A friction hinge holds a screen at any angle by squeezing its moving leaf between bronze washers. Behind the inner bronze washer comes a stack of disc springs and a nut. If the leaf's movement reached the springs and nut, it could work the nut round. The part wanted goes between bronze washer and springs and stops that movement.

- Pin through it: 6 mm diameter with two flats 4.5 apart, fixed against turning.
- Bronze washer on one face: 12 outside, 6.4 bore.
- Disc spring on the other: 12.5 outside, 6.2 bore, bearing on its outer rim.
- Clamp load 3.4 kN, constant.
- Friction torque arriving from the bronze washer: 2 N m, in both directions.
- It must slide along the pin as the springs settle.

Greased, indoors. Two hinges a product: 6,000 pieces a year.

The spring pushes at the rim while the bronze washer supports further in, so this ring must resist dishing as well as turning. I make it of spring steel, 1.5 mm thick and 12.5 across, so the spring's rim is fully backed.

The bore copies the pin: 6.2 round with flats 4.6 apart. The 0.1 mm of play lets it slide as the springs settle, yet it can turn only about 1.5 degrees either way from the middle before the flats catch. Each reversal of the screen thus rocks it by about 2.9 degrees. That much can still reach the springs, so the nut is also locked with threadlocker. The flats are some 4 mm long, so 2 N m becomes a couple of about 500 N at their corners, which soft steel might let wear.

The outline is flat, and the narrowest web, 3.15 mm, is twice the thickness. One stroke of a compound die therefore cuts bore and rim together, at a quantity that can carry the tool. Tumbling removes the burr that would score the bronze. The ring is nickel plated, then baked, because hard steel can turn brittle in plating.

CAD program (OpenSCAD, mm):

```openscad
// Keyed washer.

$fn = 96;

PIN_D = 6;
PIN_FLATS = 4.5;
DISC_D = 12.5;
KEYED_T = 1.5;
PIN_PLAY = 0.2;
KEYED_PLAY = 0.1;

module double_d(play) {
    intersection() {
        circle(d = PIN_D + PIN_PLAY);
        square([PIN_FLATS + play, 2 * PIN_D], center = true);
    }
}

module keyed() {
    linear_extrude(height = KEYED_T)
        difference() {
            circle(d = DISC_D);
            double_d(KEYED_PLAY);
        }
}

keyed();
```
